Closing a walking toy's right leg from behind is this shell's job. Its datum is the ankle axis, with distances outward from the robot's middle plane, behind the axis, and up from the floor. The front shell ends 4 mm ahead of the axis and has 2.15 mm locating holes at (34.5 out, 102 up) and (39.3, 35). A link's 2 mm rib stands on the axis plane, with 2.3 mm holes at (34, 86) and (34, 50). Two tapping screws, 2 × 8 mm with 3.8 mm heads, pass from behind through this part and the rib into the front shell, and need about 4.5 mm of thread there.

Two links leave the leg inboard: one around the axis plane, up to 6 behind, between heights 84 and 104; the other 8.7 to 13.3 behind, between 84 and 102. The crank that drives the first turns in the same opening and sweeps up to 6.9 behind. Below, the foot rocks ±6.8° about the axis at height 24; its top lies at height 19.5, and its heel's rim starts 19.7 behind. Children grip the leg, so a gap that opens and closes must stay under 5 mm, too narrow for a fingertip. The maker needs 100,000 a year.

The shell is moulded in ABS with 1.6 mm walls, which stand up to gripping.

The screws settle the inside. Two tubes, 6.6 mm across, run forward to 1 mm behind the axis plane and press on the link's rib. Their 1.5 mm floors carry the heads, so 8 − 1.5 − 2 = 4.5 mm of thread reaches the front shell. The 4.4 mm wells let the heads in from behind.

Two posts with 2 mm pegs line up the shells, and a 0.7 mm lip steps into the front one. The screws alone keep the long seam shut. The lip covers a small gap and backs the front shell's edge when it is pressed in; nothing backs this part's own edge, so a hard squeeze just behind the seam can step it inward between the pegs.

Both links leave through notches on the inboard side that run out to the seam. The mould can then form them without a slide, and the links can be in place before this part goes on. The lower edge rises toward the back, clear of the rocking foot. It rises only to height 22.0: at 22.6 the gap would open to 5.5 mm in the middle of the heel as the foot rocks, and to 5.1 mm 8 to either side, and could trap a small fingertip. Even at 22.0 it would open to 4.9 mm in the middle, and this shell can sit 0.23 higher or lower: 0.15 in the rib's 2.3 mm holes and 0.08 on the pegs. That is too much, so a tab 10 mm wide hangs down to 21.0 there. The heel's rim rises behind it, 1 mm clear. The gap opens to 4.0 mm under the tab and to 4.7 beside it, where the foot clears the edge by 0.35. With the play that makes 4.7 + 0.23 = 4.93 mm at most and 0.35 − 0.23 = 0.12 at least, so both figures must be measured on the first mouldings. A plate on the calf, 0.8 mm proud, is styling.

The part in CadQuery (millimetres):

```python
"""Right leg rear."""

import math
import cadquery as cq

WALL = 1.6
DRAFT = 1
RIB_DRAFT = 0.5
BOSS_DRAFT = 0.6
PLAY = 0.2
RELIEF = 0.8
CLEAR = 2.3
WELL = 4.4
TUBE = 6.6
SEAT = 1.5
PEG, PEG_POST, PEG_LENGTH = 2, 3.4, 2.5  # pegs that line up half shells
LIP, LIP_LAND, LIP_GAP = 0.7, 0.75, 0.1  # the stepped lip in a seam: its height, the wall that is left outside it, its play
LINK_RIB = 2
LEG_X, LEG_Y = 30, -4  # the leg's middle and its seam
LEG_ROWS = [(16, 14.2, -15, 17.6), (28, 14.6, -15.5, 18.1), (40, 15.4, -16.5, 19.5), (49, 15.4, -16.5, 20.5), (55, 13.3, -15, 18), (59, 13.7, -15.7, 17.2),
            (65, 14, -16, 17), (72, 13.7, -15.7, 17.2), (77, 11.5, -14.5, 17.5), (86, 11.2, -15, 18), (93, 11.3, -15, 18)]
THIGH_TOP_ROWS = [(96, 19.6, 41.3, -15, 18), (101, 22.6, 41.1, -14.8, 17.5), (106, 25.3, 40.4, -13.4, 15), (107.8, 26.2, 39.4, -11.5, 9.5), (109, 28, 37, -6.5, -1)]
KNEE_Z, KNEE_D, KNEE_WIDTH = 65, 12, 30.5
CALF = [(5, 27), (9.5, 31), (10.3, 43.5)]
LEG_SCREWS, LEG_PEGS = [(34, 86), (34, 50)], [(34.5, 102), (39.3, 35)]
LEG_LIPS = [(LEG_X, 50, 23, 105), (10, LEG_X, 23, 82)]
LEG_NOTCHES = [(28, 104.5, 6.6), (25.5, 102.5, 14)]  # ways out for the two links: outer x, top, back
NOTCH_Z, CUFF = 83.5, [(-30, 24.2), (LEG_Y, 20.3), (30, 22.9)]  # their bottom, and the leg's lower edge (y, z)
TAB, TAB_Z = 10, 21  # width and lower edge of the tab over the middle of the heel, which keeps fingertips out


def shape(points, r=0):
    """A polygon with rounded corners."""
    sketch = cq.Sketch().polygon([*points, points[0]])
    return sketch.vertices().fillet(r).reset() if r else sketch


def rect(u0, u1, v0, v1, r=0):
    return shape([(u0, v0), (u1, v0), (u1, v1), (u0, v1)], r)


def pad(sketch, start, end, taper=0):
    """Extrudes the sketch (x, z) along y; it narrows from start to end by the draft."""
    return cq.Workplane("XZ", origin=(0, start, 0)).placeSketch(sketch).extrude(start - end, taper=taper)


def boss(places, tip, root, d):
    """Round bosses or wells, of diameter d at the tip, that widen toward the root by the draft."""
    length = root - tip
    wide = d / 2 + length * math.tan(math.radians(BOSS_DRAFT))
    cone = cq.Solid.makeCone(d / 2, wide, length, cq.Vector(0, 0, 0), cq.Vector(0, 0, -1))
    return cq.Workplane("XZ", origin=(0, tip, 0)).pushPoints(places).eachpoint(lambda loc: cone.moved(loc), True)


def station(s, u0, u1, v0, v1, n0, n1, mid, slope, side):
    """The outline at station s: u0 to u1 wide at mid, v0 to v1 deep, n0 and n1 full (2 an ellipse, 6 nearly square). It leans in from mid by slope."""
    u, half, edges = (u0 + u1) / 2, (u1 - u0) / 2, []
    for deep, power in ((v1 - mid, n1), (v0 - mid, n0)):
        lean = min(slope * abs(deep), 0.6 * half)
        turns = [k * math.pi / 200 for k in range(201)]
        rise = [math.sin(t) ** (2 / power) if 0 < k < 200 else 0 for k, t in enumerate(turns)]
        fine = [(u + (half - lean * r) * math.copysign(abs(math.cos(t)) ** (2 / power), math.cos(t)), mid + deep * r) for t, r in zip(turns, rise)]
        run = lengths(fine, math.dist)
        points = [cq.Vector(*between(fine, run, run[-1] * k / 16), s) for k in range(17)]
        ways = [cq.Vector(-lean, way * deep, 0).normalized() * (run[-1] / 16) for way in (1, -1)]
        edges.append(cq.Edge.makeSpline(points, tangents=ways, parameters=list(range(17)), scale=False))
    if side:
        edges[1] = cq.Edge.makeLine(cq.Vector(u0, mid, s), cq.Vector(u1, mid, s))
    return cq.Wire.assembleEdges(edges)


def lengths(rows, measure):
    """The distance run from the first row to each row."""
    run = [0]
    for a, b in zip(rows, rows[1:]):
        run.append(run[-1] + measure(a, b))
    return run


def between(rows, run, s):
    k = min(sum(r <= s for r in run), len(run) - 1)
    t = (s - run[k - 1]) / (run[k] - run[k - 1])
    return [a + (b - a) * t for a, b in zip(rows[k - 1], rows[k])]


def stride(a, b):
    return math.hypot(b[0] - a[0], max(abs(q - p) for p, q in zip(a[1:5], b[1:5])))


def flowing(rows):
    """Close rows on curves that pass through the given ones and never overshoot them."""
    steps = list(map(stride, rows, rows[1:]))
    rates = [[(q - p) / h for p, q in zip(a, b)] for a, b, h in zip(rows, rows[1:], steps)]
    slopes = [rates[0], *([2 * p * q / (p + q) if p * q > 0 else 0 for p, q in zip(a, b)] for a, b in zip(rates, rates[1:])), rates[-1]]
    out = []
    for k, h in enumerate(steps):
        for t in (i / math.ceil(5 * h) for i in range(math.ceil(5 * h))):
            out.append([(1 + 2 * t) * (1 - t) ** 2 * a + t * (1 - t) ** 2 * h * p + t * t * (3 - 2 * t) * b + t * t * (t - 1) * h * q
                        for a, b, p, q in zip(rows[k], rows[k + 1], slopes[k], slopes[k + 1])])
    return [*out, list(rows[-1])]


def sunk(rows, wall):
    """The rows of the surface that lies wall inside the given one (outside, if negative)."""
    way, out = math.copysign(1, wall), []
    for row in rows:
        near = [(r, math.sqrt(wall**2 - (r[0] - row[0]) ** 2)) for r in rows if abs(r[0] - row[0]) < abs(wall)]
        sizes = [sign * way * max(sign * way * r[i] + reach for r, reach in near) for i, sign in ((1, 1), (2, -1), (3, 1), (4, -1))]
        if rows[0][0] + wall <= row[0] <= rows[-1][0] - wall and min(sizes[1] - sizes[0], 2 * (row[7] - sizes[2]), 2 * (sizes[3] - row[7])) > 1.6:
            out.append([row[0], *sizes, *row[5:]])
    return out


def body(rows, wall=0, side=0, taper=1.5, step=2):
    """A smooth solid through rows (station, from, to, front, back, fullness in front, fullness behind, widest line), or the room that lies wall inside it.
    side: 1 gives only what lies behind the widest line; a room reaches past it, so that a half shell is the one less the other."""
    fine = sunk(flowing(rows), wall) if wall else flowing(rows)
    run = lengths(fine, stride)
    count = max(round(run[-1] / step), 14)
    even = [between(fine, run, run[-1] * k / count) for k in range(count + 1)]
    wires = []
    for k, row in enumerate(even):
        a, b = even[max(k - 1, 0)], even[min(k + 1, count)]
        steep = min(math.hypot(1, max(abs(b[1] - a[1]), abs(b[2] - a[2])) / (b[0] - a[0])), 4)
        wires.append(station(*row[:7], row[7] - 0.3 * side * (wall > 0), math.tan(math.radians(taper)) * steep, side))
    return cq.Workplane(obj=cq.Solid.makeLoft(wires))


def seam(rows, wall):
    """The outline, in the leg's seam, of the room that lies wall inside it."""
    fine = sunk(flowing(rows), wall)
    left, right = ([(row[k], row[0]) for row in (*fine[:-3:5], fine[-1])] for k in (1, 2))
    return (
        cq.Workplane("XZ", origin=(0, LEG_Y, 0))
        .spline(left)
        .lineTo(*right[-1])
        .spline(right[-2::-1], includeCurrent=True)
        .close()
    )


def lip(rows, zones):
    """The lip of the stepped joint of two half shells, inside the zones."""
    band = seam(rows, LIP_LAND + LIP_GAP).extrude(LIP).cut(seam(rows, WALL - LIP_GAP).extrude(LIP))
    first, second = (pad(rect(*zone), LEG_Y, LEG_Y - LIP) for zone in zones)
    return band.intersect(first.union(second))


LEG = [(z, LEG_X - half, LEG_X + half, front, back, 3, 4.2, LEG_Y) for z, half, front, back in LEG_ROWS]
LEG += [(*row, 3, 4.2, LEG_Y) for row in THIGH_TOP_ROWS]


def knee():
    """The rear half of the knee discs."""
    half, r = KNEE_WIDTH / 2, KNEE_D / 2
    steps = [(0, half), (r - 2.6, half - 0.1), (r - 2.2, half - 0.5), (r - 0.6, half - 0.6), (r, half - 1.3)]
    return (
        cq.Workplane("XZ", origin=(LEG_X, LEG_Y, KNEE_Z))
        .polyline([*((-x, u) for u, x in steps), *((x, u) for u, x in reversed(steps))])
        .close()
        .revolve(180, (0, 0, 0), (-1, 0, 0))
    )


def cuff():
    """All that lies under the leg's lower edge, less the tab at the back."""
    under = cq.Workplane("YZ").polyline([*CUFF, (CUFF[-1][0], 0), (CUFF[0][0], 0)]).close().extrude(2 * LEG_X)
    return under.cut(pad(rect(LEG_X - TAB / 2, LEG_X + TAB / 2, TAB_Z, 30, 0.5), 0, 40))


def make_left_leg_rear():
    # posts with pegs, and tubes for the screws
    inside = (
        cq.Workplane("XZ", origin=(0, LEG_Y + PLAY, 0))
        .pushPoints(LEG_PEGS)
        .circle(PEG / 2)
        .extrude(PLAY + PEG_LENGTH)
        .faces("<Y")
        .edges()
        .chamfer(0.4)
        .union(boss(LEG_PEGS, LEG_Y + PLAY, 25, PEG_POST))
        .union(boss(LEG_SCREWS, LINK_RIB / 2, 25, TUBE))
        .intersect(body(LEG, WALL / 2))
    )

    # a plate that stands proud of the calf
    calf = shape([*((LEG_X + u, v) for u, v in CALF), *((LEG_X - u, v) for u, v in reversed(CALF))], 2)
    raised = body(LEG, -RELIEF, 1).intersect(pad(calf, 5, 25, DRAFT))

    shell = (
        body(LEG, side=1)
        .union(raised)
        .union(knee())
        .cut(body(LEG, WALL, 1))
        .union(lip(LEG, LEG_LIPS))
        .union(inside)
        .cut(boss(LEG_SCREWS, LINK_RIB / 2 + SEAT, 25, WELL))
        .cut(cq.Workplane("XZ", origin=(0, LINK_RIB / 2, 0)).pushPoints(LEG_SCREWS).circle(CLEAR / 2).extrude(-SEAT))
    )

    # the notches are open toward the seam
    for x, top, back in LEG_NOTCHES:
        shell = shell.cut(pad(rect(0, x, NOTCH_Z, top, 2), LEG_Y - 1, back, RIB_DRAFT))
    return shell.cut(cuff())


result = make_left_leg_rear().mirror("YZ")
```
